A 6 V battery rides on the inside of an indicator's rear cover, and the whole head can be tilted to any angle. Hold the battery there so that it cannot shift, yet can be changed in service.

Datum is the cover's inner face, at the battery's centre. The battery is 101 mm long, 70 mm wide and 47 mm high, and weighs 0.72 kg. It lies on foam pads that are 6 mm thick and should be squeezed to 4 mm. Two M4 studs stand on the cover at ±62 mm along the length, each with a root flange 5.5 mm across and 0.8 mm high; their nuts have 10 mm flanges. At one end of the battery, two 4.8 mm wide terminals stick out 23 mm either side of the centreline.

Keep within 55 mm of the cover, and within 39 mm of the centreline across the width. 3,000 a year, at -10 to 40 °C.

Since the head can hang at any angle, the battery's 7 N may act in any direction. One hat-shaped strap holds all of them: legs at the ends, ears at the sides, and foam pressing up from below. It is laser cut from 1.2 mm 304 stainless, bent and tumbled.

The inside height is 4 + 47 = 51 mm. When the feet are tight on the cover, the pads are squeezed to exactly 4 mm, whatever the nut's torque. Overall height is 52.2 mm. Legs and ears leave 1 mm of play on each side of the battery. The ears reach 14 mm down and lie 37.2 mm from the centreline outside.

The strap is 20 mm wide, so it passes between the terminals with over 10 mm on each side. The feet have 6.2 mm holes that drop over the studs' root flanges and sit flat, still covered by the 10 mm nuts. Corners are rounded to 2 mm.

The model, in FreeCAD:

```python
"""Battery strap. A hat over the battery's length, with an ear at each side."""

import math

import FreeCAD as App
import Part
from FreeCAD import Vector

SHEET, BEND = 1.2, 1.5  # thickness and inside bend radius
BATTERY = (101, 70, 47)
PAD_SQUEEZED = 4
STRAP_WIDTH, STRAP_FOOT, STRAP_EAR, STRAP_PLAY, STRAP_CORNER = 20, 18, 14, 1, 2
STRAP_PITCH = 124
STRAP_HOLE = 6.2
STRAP_HEIGHT = PAD_SQUEEZED + BATTERY[2] + SHEET
STRAP_SPAN, EAR_SPAN = (size + 2 * (STRAP_PLAY + SHEET) for size in BATTERY[:2])

leg, foot = STRAP_SPAN / 2, STRAP_SPAN / 2 + STRAP_FOOT
outer = BEND + SHEET  # outside bend radius


def bent_strip(half):
    """Strip along X, symmetric about YZ, from the square corners (x, z, radius) of its +X half."""
    corners = half + [(-x, z, radius) for x, z, radius in reversed(half)]
    points = [Vector(x, -STRAP_WIDTH / 2, z) for x, z, _ in corners]
    bends = []
    for i, (_, _, radius) in enumerate(corners):
        point = points[i]
        back = (points[i - 1] - point).normalize() * radius
        ahead = (points[(i + 1) % len(points)] - point).normalize() * radius
        middle = point + (back + ahead) * (1 - math.sqrt(0.5))
        bends.append((radius, point + back, middle, point + ahead))

    edges = []
    previous = bends[-1][3]
    for radius, start, middle, end in bends:
        edges.append(Part.LineSegment(previous, start).toShape())
        if radius:
            edges.append(Part.Arc(start, middle, end).toShape())
        previous = end
    return Part.Face(Part.Wire(edges)).extrude(Vector(0, STRAP_WIDTH, 0))


hat = bent_strip([
    (leg, STRAP_HEIGHT, outer),
    (leg, SHEET, BEND),
    (foot, SHEET, 0),
    (foot, 0, 0),
    (leg - SHEET, 0, outer),
    (leg - SHEET, STRAP_HEIGHT - SHEET, BEND),
])

ears = bent_strip([
    (EAR_SPAN / 2, STRAP_HEIGHT, outer),
    (EAR_SPAN / 2, STRAP_HEIGHT - STRAP_EAR, 0),
    (EAR_SPAN / 2 - SHEET, STRAP_HEIGHT - STRAP_EAR, 0),
    (EAR_SPAN / 2 - SHEET, STRAP_HEIGHT - SHEET, BEND),
]).rotated(Vector(0, 0, 0), Vector(0, 0, 1), 90)

# the corners of the feet, the ears and the crossing are the only edges as long as the sheet is thick
strap = hat.fuse(ears).removeSplitter()
strap = strap.makeFillet(
    STRAP_CORNER, [edge for edge in strap.Edges if abs(edge.Length - SHEET) < 0.01]
)

holes = [
    Part.makeCylinder(STRAP_HOLE / 2, SHEET, Vector(x, 0, 0))
    for x in (-STRAP_PITCH / 2, STRAP_PITCH / 2)
]

result = strap.cut(holes)
Part.show(result)
```
